A 1.6 kg drone lands on this roof-top part up to 20 mm off its aim, in rain and sun, and must end on its charging seat unaided; 5,000 a year. From the station's middle, z up from its base: M5 nuts wait at (±83, ±258.5) under a flange at z 302.5; a charger hangs from 3.5 mm screws at (-56 and 80, ±32), seat face z 264, its 84 mm coil at x 12 reaching z 273.5; two 80 mm fans seal against z 262 at x ±165 and move cabin air; two 60 mm antennas lie level below z 352 at (0, ±200). The parked skid's feet span x -57 to 84 and y ±40, its belly, 2.5 mm higher, x -61 to 87.5 and y ±30; a 40 mm wide camera, 2.5 mm off the middle, hangs ahead, 7 mm above foot level. The body's walls, with outer faces at x ±252 and y ±271, end at z 300, or at 260.5 under the trough, and the rim must lap over them; two covers shut against a rubber strip glued along its bevel.

Gravity has to do the centring, so the shape is mostly slopes. Ramps at 30.5° lead the skid sideways into a trough about 100 mm wide and work up to a friction coefficient of 0.59, as long as the drone stays level. At 20 mm off, the feet of one side touch a ramp and those of the other hang over the trough. If the rotors stop there, the drone tips and its low side drags: even with half the weight still on the ramp, it slides only up to tan(30.5° / 2) = 0.27, and dry plastics can have 0.3 to 0.5. So the rotors must hold it level until all four feet are down on the seat.

Along the trough, a 40° ramp rises 26 mm behind the seat, and kerbs rise 12 mm ahead of it. They catch errors of 28 mm behind and 16 mm ahead, so the drone aims 6 mm behind the seat. The kerbs stand 68 mm apart and let the 40 mm camera through.

ASA stands the weather, and one injection moulding holds all slopes and seats in register. The wall is 3 mm. With the seat's top at z 277, its underside clears the coil by 0.5 mm.

Each fan has seven slots, 62 x 5 mm, inside a 3 mm rim, so rain on the trough floor runs past them. Two rings under the ramp crests hold the antennas level.

CAD program (CadQuery, mm):

```python
"""Landing pad."""

import math
import cadquery as cq

BODY_TOP = 300
WALL = 3
DRAFT, PIN_DRAFT = 1, 0.55
SHUT = 3  # draft where steel shuts on steel
SMALL_BOSS = 7.5
SMALL_PILOT = 2.8
SHEET = 2.5
PAD_X, PAD_Y, DECK, PAD_BEVEL = 255.5, 274.5, 311, 7
PAD_HEM, PAD_CORNER_HEM, PAD_CORNER_X = 298, 292, 215
TROUGH_Z, TROUGH_Y, TROUGH_MOUTH = 265, 50, 122
SEAT_Z, SEAT_FROM, SEAT_TO, SEAT_END = 277, -58.5, 85, 100
END_SLOPE, BACK_RAMP_Z, BACK_RAMP_Y, KERB_Z, KERB_Y = 40, 303, 18, 289, 34  # slide the skid to the seat from 28 behind and 16 ahead; the kerbs take its front feet, and the camera passes between them
RAMP_X, RAMP_FOOT, RAMP_SLOPE, RAMP_EDGE, RAMP_COVE = 219, 304, 30.5, 4.5, 1.5
RAMP_ARCH = [(RAMP_X, 103, 30), (154, 172, 80), (0, 186, 900)]  # the ramp's outline in plan: x, y, radius
CREST_Y, CREST_R, CREST_SLOPE, CREST_STEP = 164, 60, 9.5, 1.5
CREST_Z = RAMP_FOOT + (CREST_Y - TROUGH_Y) * math.tan(math.radians(RAMP_SLOPE))
FLANK_AT, FLANK_HEADING, FLANK_SLOPE, FLANK_R = (87, 254), 43, 71, 14
NOSE_Y, SCOOP_AT, SCOOP_HEADING, SCOOP_SLOPE, SCOOP_END, SCOOP_R = 251, (86, 252, 321), 46, 51, 187, 16
GABLE_TOP = 352
PAD_BOLT_X, PAD_BOLT_Y = 83, 258.5
MARKER = [(241, 261, 3), (105, 261, 2), (241, 128, 2)]
MARKER_SUNK = 0.6
AIR_X, AIR_SLOTS, AIR_SLOT_W, AIR_SLOT_L, AIR_PITCH = 165, 7, 5, 62, 10
AIR_RIM, AIR_RIM_T, AIR_RIM_H = 72, 1.8, 3  # rain runs past the slots, and out at the trough's ends
RTK_Y = 200
RTK_Z = 352
RTK_SEAT = 50
PORT_X, PORT_L, PORT_W = 239, 11, 24
PAD_GATE = 116
GATE_L = 8
GATE_T = 3.5
CHARGER_X, CHARGER_Z, CHARGER_SCREW = 12, 264, (68, 32)


def sin(degrees):
    return math.sin(math.radians(degrees))


def cos(degrees):
    return math.cos(math.radians(degrees))


def tan(degrees):
    return math.tan(math.radians(degrees))


def corners(x, y):
    return [(a * x, b * y) for a in (-1, 1) for b in (-1, 1)]


def outline(plane, points, grow=0):
    """A closed wire on a workplane through corners (a, b) or (a, b, radius), moved outward by grow."""
    spots, turns = [cq.Vector(p[0], p[1], 0) for p in points], []
    for k, (point, p) in enumerate(zip(points, spots)):
        r = point[2] if len(point) > 2 else 0
        a, b = (spots[k - 1] - p).normalized(), (spots[(k + 1) % len(spots)] - p).normalized()
        half = a.getAngle(b) / 2
        if r:
            reach = r / math.tan(half)
            turns.append((p + a * reach, p + (a + b).normalized() * (r / math.sin(half) - r), p + b * reach))
        else:
            turns.append((p,))
    path = plane.moveTo(turns[-1][-1].x, turns[-1][-1].y)
    for turn in turns:
        path = path.lineTo(turn[0].x, turn[0].y)
        if len(turn) == 3:
            path = path.threePointArc((turn[1].x, turn[1].y), (turn[2].x, turn[2].y))
    path = path.close()
    return path.offset2D(grow, "intersection") if grow else path


def oblong(length, width, r):
    return cq.Sketch().rect(length, width).vertices().fillet(r)


def both_sides(half):
    """Corners, followed by their mirror images across a = 0."""
    return [*half, *((-p[0], *p[1:]) for p in half[::-1] if p[0])]


def post(a, b, root, tip, d, draft):
    """A round post or hole along z: d at its tip, and wider at its root by the draft."""
    high = abs(tip - root)
    return cq.Workplane(obj=cq.Solid.makeCone(d / 2 + high * tan(draft), d / 2, high, cq.Vector(a, b, root), cq.Vector(0, 0, 1 if tip > root else -1)))


def cored(a, b, mouth, floor, d):
    """A moulded hole, d across at half its depth and widest at its mouth."""
    return post(a, b, mouth, floor, d - abs(floor - mouth) * tan(PIN_DRAFT), PIN_DRAFT)


def facet(point, heading, rise):
    """A flat face through a point, whose outward normal has that heading from +X and that rise above level."""
    return cq.Vector(point), cq.Vector(cos(heading) * cos(rise), sin(heading) * cos(rise), sin(rise))


def paired(*faces, across="y"):
    """The faces and their mirror images."""
    flip = (lambda v: cq.Vector(v.x, -v.y, v.z)) if across == "y" else (lambda v: cq.Vector(-v.x, v.y, v.z))
    return [*faces, *((flip(point), flip(normal)) for point, normal in faces)]


def crystal(faces, grow=0):
    """The convex solid behind all the faces, each moved outward by grow."""
    solid = cq.Workplane("XY").box(1200, 1200, 1200)
    for point, normal in faces:
        plane = cq.Plane(origin=point + normal * grow, normal=normal)
        solid = solid.cut(cq.Workplane(plane).box(5000, 5000, 2500, centered=(True, True, False)))
    return solid


def middle_of(edge):
    return edge.positionAt(0.5)


def creases(body, hollow):
    """Its sharp edges: the inside corners, or the outside ones."""
    solid, edges = body.solids().val(), []
    for edge in solid.Edges():
        middle = middle_of(edge)
        normals = [face.normalAt(middle).normalized() for face in edge.ancestors(solid, "Face").Faces()]
        if len(normals) > 1 and normals[0].getAngle(normals[1]) > math.radians(5):
            if solid.isInside(middle + (normals[0] - normals[1]).normalized() * 0.05) == hollow:
                edges.append(edge)
    return body.newObject(edges)


TROUGH_SLOPE = math.degrees(math.atan2(DECK - TROUGH_Z, TROUGH_MOUTH - TROUGH_Y))


def gate_stub(x, root, tip):
    return cq.Workplane("XY", origin=(x, 0, tip)).placeSketch(oblong(GATE_T, GATE_L, 1.2)).extrude(root - tip, taper=-PIN_DRAFT)


def trough(grow=0):
    return crystal([facet((0, 0, TROUGH_Z), 0, -90), *paired(facet((0, TROUGH_Y, TROUGH_Z), 90, TROUGH_SLOPE - 90))], grow)


def crest(grow):
    """The section of a guide ramp, from the wall of the trough over the crest, drawn out along X."""
    low, far = TROUGH_Z - 30, NOSE_Y + 40
    side = [(TROUGH_Y - (RAMP_FOOT - low) * tan(SHUT), low), (TROUGH_Y, RAMP_FOOT, 7), (CREST_Y, CREST_Z, CREST_R), (far, CREST_Z - (far - CREST_Y) * tan(CREST_SLOPE)), (far, low)]
    return outline(cq.Workplane("YZ", origin=(-400, 0, 0)), side, grow).extrude(800)


def ramp(grow):
    """A guide ramp, arched from end to end."""
    low = TROUGH_Z - 20
    plan = outline(cq.Workplane("XY", origin=(0, 0, low)), both_sides([(RAMP_X, 10), *RAMP_ARCH]), grow + (DECK + 25 - low) * tan(SHUT))
    solid = plan.extrude(CREST_Z + 10 - low, taper=SHUT).intersect(crest(grow))
    return creases(solid, False).filter(lambda e: middle_of(e).z > low + 1).fillet(RAMP_EDGE + grow)


def mound(grow):
    """Behind a ramp: round shoulders, a nose, and beside it the scoops in which the motors pass."""
    flanks = paired(facet((*FLANK_AT, DECK), FLANK_HEADING, 90 - FLANK_SLOPE), across="x")
    solid = crest(grow - CREST_STEP).intersect(crystal([*flanks, facet((0, TROUGH_Y + 20, 0), -90, 0), facet((0, 0, TROUGH_Z), 0, -90)], grow))
    solid = (
        creases(solid, False)
        .filter(lambda e: middle_of(e).z > DECK and abs(middle_of(e).x) > 1 and middle_of(e).y > TROUGH_Y + 25)
        .fillet(FLANK_R + grow)
    )
    scoop = crystal([facet(SCOOP_AT, SCOOP_HEADING + 180, SCOOP_SLOPE - 90), facet((0, SCOOP_END, CREST_Z), -90, -8)], -grow)
    scoop = scoop.edges().filter(lambda e: max(abs(v) for v in middle_of(e).toTuple()) < 590).fillet(SCOOP_R - grow)
    ends = [facet((0, NOSE_Y, DECK), 90, SHUT), *paired(facet((RAMP_X - WALL, 0, DECK), 0, SHUT), across="x")]
    solid = solid.cut(scoop).cut(scoop.mirror("YZ")).intersect(crystal(ends, grow))
    return (
        creases(solid, False)
        .filter(lambda e: middle_of(e).z > DECK + 3 and middle_of(e).y > CREST_Y + 6)
        .fillet(RAMP_EDGE + grow)
    )


def pad_rim(grow=0, lean=0.6):
    """The deck with its bevel, trough and gables, or a face that far outside it, running on down past the hem."""
    rim = [*paired(facet((PAD_X, 0, PAD_HEM), 0, lean), across="x"), *paired(facet((0, PAD_Y, PAD_HEM), 90, lean))]
    deck = crystal([*rim, *paired(facet((PAD_X - PAD_BEVEL, 0, DECK), 0, 45), across="x"), *paired(facet((0, PAD_Y - PAD_BEVEL, DECK), 90, 45)), facet((0, 0, DECK), 0, 90), facet((0, 0, TROUGH_Z - 30), 0, -90)], grow)
    deck = deck.edges().filter(lambda e: e.BoundingBox().zlen > 40).fillet(WALL + 4 + grow)
    gable = crystal([rim[2], facet((0, NOSE_Y - 30, 0), -90, 0), *paired(facet((0, 0, GABLE_TOP), 0, 45), across="x"), facet((0, 0, PAD_HEM - 8), 0, -90)], grow)
    return deck.cut(trough(-grow)).union(gable.mirror("XZ", union=True))


def seat(grow):
    """The floor over the charger, between the slopes that centre the aircraft along the trough. Water leaves it beside the back ramp and between the kerbs."""
    low, run = facet((0, 0, TROUGH_Z - 30), 0, -90), lambda z: (z - SEAT_Z) / tan(END_SLOPE)
    floor = [facet((0, 0, SEAT_Z), 0, 90), facet((SEAT_FROM - 25, 0, SEAT_Z), 180, 8), facet((SEAT_END, 0, SEAT_Z), 0, 50), *paired(facet((0, TROUGH_Y + 15, 0), 90, 0))]
    back = [facet((SEAT_FROM, 0, SEAT_Z), 0, 90 - END_SLOPE), facet((0, 0, BACK_RAMP_Z), 0, 90), facet((SEAT_FROM - run(BACK_RAMP_Z) - 8, 0, BACK_RAMP_Z), 180, 8), *paired(facet((0, BACK_RAMP_Y, BACK_RAMP_Z), 90, 8))]
    kerb = [facet((SEAT_TO, 0, SEAT_Z), 180, 90 - END_SLOPE), facet((0, 0, KERB_Z), 0, 90), facet((SEAT_TO + run(KERB_Z) + 5, 0, KERB_Z), 0, 8)]
    kerbs = [[*kerb, facet((0, way * KERB_Y, KERB_Z), -way * 90, 8), facet((0, way * (TROUGH_Y + 15), 0), way * 90, 0)] for way in (-1, 1)]
    parts = cq.Workplane("XY")
    for faces in (floor, back, *kerbs):
        parts = parts.add(crystal([*faces, low], grow))
    return parts


def pad_skin(grow=0):
    """The pad's top and rim, or a face that far outside it."""
    hump = ramp(grow).union(mound(grow))
    skin = pad_rim(grow).union(hump.mirror("XZ", union=True))
    if not grow:
        skin = (
            creases(skin, True)
            .filter(lambda e: e.BoundingBox().zmax < DECK + 0.1 and abs(middle_of(e).x) < RAMP_X + 10 and abs(middle_of(e).y) < NOSE_Y + 1)
            .fillet(RAMP_COVE)
        )
    return skin.union(seat(grow))


def antenna_seat():
    """A level ring under the rear crest."""
    tube = post(0, RTK_Y, CREST_Z, RTK_Z, RTK_SEAT, DRAFT).cut(post(0, RTK_Y, RTK_Z, CREST_Z, RTK_SEAT - 3.4, DRAFT))
    return tube.intersect(crest(-CREST_STEP - WALL / 2))


def below_hem():
    """All that lies under the pad's rim."""
    drop = DECK - PAD_HEM
    notch = crystal([facet((0, 0, PAD_CORNER_HEM), 0, 90)]).cut(trough(drop))
    middle = crystal([facet((0, 0, PAD_HEM), 0, 90), *paired(facet((PAD_CORNER_X, 0, PAD_HEM), 0, 70), across="x"), facet((0, PAD_Y - 20, 0), -90, 0), facet((0, 0, PAD_CORNER_HEM - 5), 0, -90)])
    return notch.union(middle.mirror("XZ", union=True))


CHARGER_SCREWS = [(CHARGER_X + x, y) for x, y in corners(*CHARGER_SCREW)]


def make_landing_pad():
    pad = pad_skin().cut(below_hem()).cut(pad_skin(-WALL))
    for a, b in corners(1, 1):
        marker = [(a * x, b * y, r) for x, y, r in MARKER]
        pad = pad.cut(outline(cq.Workplane("XY", origin=(0, 0, DECK)), marker).extrude(-MARKER_SUNK))
        pad = pad.union(post(a * PAD_BOLT_X, b * PAD_BOLT_Y, DECK - 1, BODY_TOP + SHEET, 11, DRAFT))
        pad = pad.cut(cored(a * PAD_BOLT_X, b * PAD_BOLT_Y, BODY_TOP, DECK, 5.8))
    for x, y in CHARGER_SCREWS:
        pad = pad.union(post(x, y, SEAT_Z - 1, CHARGER_Z, SMALL_BOSS, DRAFT))
    pad = pad.union(gate_stub(PAD_GATE, TROUGH_Z - 1, TROUGH_Z - DECK + PAD_HEM))
    pad = pad.union(antenna_seat().mirror("XZ", union=True))
    for x in (-AIR_X, AIR_X):
        floor = cq.Workplane("XY", origin=(x, 0, TROUGH_Z))
        inside = AIR_RIM - 2 * AIR_RIM_T
        rim = floor.placeSketch(oblong(AIR_RIM, AIR_RIM, 4)).extrude(AIR_RIM_H)
        hollow = cq.Workplane("XY", origin=(x, 0, TROUGH_Z)).placeSketch(oblong(inside, inside, 4 - AIR_RIM_T)).extrude(AIR_RIM_H)
        pad = pad.union(rim.cut(hollow))
    for x, y in CHARGER_SCREWS:
        pad = pad.cut(cored(x, y, CHARGER_Z, SEAT_Z - WALL, SMALL_PILOT))
    for x in (-AIR_X, AIR_X):  # supply and return air
        slots = (
            cq.Workplane("XY", origin=(x, 0, TROUGH_Z))
            .rarray(AIR_PITCH, AIR_PITCH, AIR_SLOTS, 1)
            .slot2D(AIR_SLOT_L, AIR_SLOT_W, 90)
            .extrude(-WALL)
        )
        pad = pad.cut(slots)
    for x in (-PORT_X, PORT_X):
        pad = pad.cut(cq.Workplane("XY", origin=(x, 0, TROUGH_Z)).placeSketch(oblong(PORT_L, PORT_W, 2)).extrude(-1))
    return pad


result = make_landing_pad()
```
